A small model tractor carries four black lamps: two headlamps on stems from the sides of the grille, and two rear lamps standing on the mudguards. One design must serve all four places.

In each place, the lens looks square to the stem, and its axis lies 3 mm from the socket's reference plane. On the mudguards this plane is the face; on the grille the face lies about 0.35 mm below it. The sockets are alike:

- 1.5 mm across at the plane, with the floor 1.8 mm below it, narrowing by 2.5 degrees a side;
- in the floor, a relief 1 mm across and at least 0.6 mm deeper.

The lens is a separate clear disc, 2 mm across, 0.8 mm thick at its edge and 1.1 mm at its domed middle. A moulding stub up to 0.5 mm proud may stand in the middle of its back.

Lamps are touched but not loaded. Make 120,000 a year.

With the stem square to the lens, one black ABS moulding fits all four places: turned sideways at the grille, upright on the mudguards. At 120,000 a year that saves a second mould.

The bowl is 2 mm deep behind a rounded bezel 4.2 mm across. The lens seat is 2.2 mm across and 1 mm deep, which leaves 0.1 mm a side for glue and lets the dome stand 0.1 mm proud. A relief 1 mm across behind the seat takes the lens's stub, so the lens goes in at any angle.

The stem thickens from 1.4 to 1.9 mm toward the bowl. Its tenon has the socket's taper and 0.05 mm a side, so the socket holds the stem straight. Both are round, though, so the lamp can still turn about its stem: whoever glues it must set the lens to look straight ahead at the grille and straight back on the mudguards, and keep it so until the glue holds. The mould parts through the stem, and the gate is on the tenon's end, over the socket's relief. The tenon's end then rests on a ledge of only 0.12 mm, so the glue round it must hold the lamp.

The part in OpenSCAD (millimetres):

```openscad
// Lamp. It looks along z, and its stem points along x.
//
// The origin is the middle of the lens seat's floor; the socket's reference plane is at x = LAMP_REACH.

$fn = 96;

CORE_DRAFT = 2.5;
PLAY = 0.1;
LAMP_TENON_L = 1.8;
GATE_ROOM = 0.6;
LAMP_RELIEF_D = 1;
BOWL_R = 2;
BOWL_DEPTH = 2;
LAMP_REACH = 3;
STEM_D = 1.4;
STEM_ROOT_D = 1.9;
STEM_L = 1.5;
BEZEL_R = 2.1;
BEZEL_H = 1;
BEZEL_ROUND = 0.5;
LENS_D = 2;

eps = 0.01;
bowl_steps = 48;

// A tenon or a cored hole, which narrows from its start along z. It begins eps early, to overlap its neighbour.
module tapered(d, depth) {
    slope = tan(CORE_DRAFT);
    translate([0, 0, -eps])
        cylinder(h = depth + eps, r1 = d / 2 + eps * slope, r2 = d / 2 - depth * slope);
}

// The bowl is a parabolic arc, level at its bottom and upright at its rim.
module profile() {
    polygon(concat(
        [for (i = [0 : bowl_steps]) let (t = i / bowl_steps)
            [BOWL_R * t * (2 - t), -BOWL_DEPTH * (1 - t * t)]],
        [[BEZEL_R, 0]],
        [for (i = [0 : $fn / 4]) let (a = i * 360 / $fn)
            [BEZEL_R - BEZEL_ROUND + BEZEL_ROUND * cos(a),
             BEZEL_H - BEZEL_ROUND + BEZEL_ROUND * sin(a)]],
        [[0, BEZEL_H]]
    ));
}

module lamp() {
    difference() {
        rotate_extrude() profile();
        cylinder(h = BEZEL_H + eps, r = LENS_D / 2 + PLAY);
        rotate([180, 0, 0]) tapered(LAMP_RELIEF_D, GATE_ROOM); // relief for the lens's gate
    }
    translate([LAMP_REACH, 0, 0]) {
        // stem
        rotate([0, -90, 0]) cylinder(h = STEM_L, d1 = STEM_D, d2 = STEM_ROOT_D);
        rotate([0, 90, 0]) tapered(STEM_D, LAMP_TENON_L);
    }
}

lamp();
```
